Background: in a delivery robot, the motor controller and power parts sit above the drive motors and must lift out together for repair.

Datum: x forward from the body's middle, y from its centre line, height from the cross members' tops.
- Two 30 mm cross members at x 100 and 210, with M6 slots across the robot.
- Front bulkhead from x 225 to 229, with two slots at y ±55, each 29 wide and open from -0.8 to +3.2.
- Side walls at y ±145.
- To carry: controller 83 x 126 (M4 at 60 x 117), contactor 34 x 52 (M4, 42 apart), fuse box 38 x 66 (M4, 56 apart), circuit board 80 x 108 (M3 at 72 x 100). Under 1 kg in all.
- About ten leads drop from the controller's inner side to the motors below.
- Screws only from above, and none at the front. 20 a year.

The load is small and the part is mostly holes, so it is a flat 3 mm plate of aluminium 5052-H32, laser cut. It bridges only 80 mm between the members.

The plate runs from x 85 to 224.5 and to y ±142, 3 mm short of the walls. Two tongues, 24 wide, reach on to x 229 and slide into the bulkhead's slots with 0.2 mm above them. They hold the front down, so two M6 screws at x 100, y ±134 are enough.

The controller takes one side, and the board, contactor and fuse box the other. Between them a 76 x 18.5 mm slot, with 4 mm corners, lets the leads drop straight to the motors. Its bare cut edge would chafe them, so a plastic liner, 1 mm thick, is glued into the slot before the leads go in. The liner is a separate piece, made to fit this slot, and leaves the leads a way 16 mm wide.

Eight 5.4 mm holes take pressed-in M4 nuts, and four of 4.2 mm take standoffs for the board. Every unit is then screwed from above, with no loose nut below.

Three of these holes set the slot's width. A 21 mm slot, from y -3 to 18, would leave the controller's two inner nuts 5.5 mm from its edge, where they need about 7, and one standoff 5 mm from it, where it needs about 6. Pressed in there, they would bulge the edge and hold less well. So the slot runs only from y -1.5 to 17, which leaves them 7 and 6 mm.

The model, in OpenSCAD:

```openscad
// Front tray.

$fn = 96;

// The corners of a rectangle.
function grid(dx, dy) = [for (i = [-1, 1], j = [-1, 1]) [i * dx / 2, j * dy / 2]];

PROFILE = 30;
BULKHEAD_T = 4;
TRAY_T = 3;
FRAME_END = 225;
END_X = FRAME_END - PROFILE / 2;
MOTOR_BEAM_X = 100;
CLINCH_HOLE = 5.4;
STANDOFF_D = 4.2;
TRAY_SCREW_Y = 134;
FRONT_TRAY = [85, 224.5, 142];
CABLE_SLOT = [155, 7.75, 76, 18.5];  // its edges lie 7 from the controller's nuts and 6 from the board's standoff
TONGUE_Y = 55;
TONGUE_W = 24;
CONTROLLER = [[155, -67], grid(60, 117)];
CONTACTOR = [[188, 46], [[0, -21], [0, 21]]];
FUSE = [[190, 106], [[0, -28], [0, 28]]];
MAIN_BOARD = [[127, 73], grid(72, 100)];
CLEAR_M6 = 6.6;
SIDES = [1, -1];

function screws_of(unit) = [for (hole = unit[1]) unit[0] + hole];

module holes(spots, d) {
    for (spot = spots)
        translate(spot) circle(d = d);
}

module panel_outline(x0, x1, y0, y1, corner) {
    translate([x0 + corner, y0 + corner])
        offset(r = corner)
            square([x1 - x0 - 2 * corner, y1 - y0 - 2 * corner]);
}

function both_sides(xs, y) = [for (side = SIDES, x = xs) [x, side * y]];

function front_unit_spots() = concat(screws_of(CONTROLLER), screws_of(CONTACTOR), screws_of(FUSE));

function front_tray_spots() = both_sides([MOTOR_BEAM_X], TRAY_SCREW_Y);

module front_tray() {
    x0 = FRONT_TRAY[0];
    x1 = FRONT_TRAY[1];
    half = FRONT_TRAY[2];
    slot_x = CABLE_SLOT[0];
    slot_y = CABLE_SLOT[1];
    slot_l = CABLE_SLOT[2];
    slot_w = CABLE_SLOT[3];

    linear_extrude(height = TRAY_T)
        difference() {
            union() {
                panel_outline(x0, x1, -half, half, 6);
                for (side = SIDES)  // tongues that slide into the bulkhead
                    panel_outline(END_X, FRAME_END + BULKHEAD_T,
                                  side * TONGUE_Y - TONGUE_W / 2, side * TONGUE_Y + TONGUE_W / 2, 2);
            }
            holes(front_tray_spots(), CLEAR_M6);
            holes(front_unit_spots(), CLINCH_HOLE);
            holes(screws_of(MAIN_BOARD), STANDOFF_D);
            // for the motor leads; a plastic liner, a separate piece, is glued in
            panel_outline(slot_x - slot_l / 2, slot_x + slot_l / 2,
                          slot_y - slot_w / 2, slot_y + slot_w / 2, 4);
        }
}

front_tray();
```
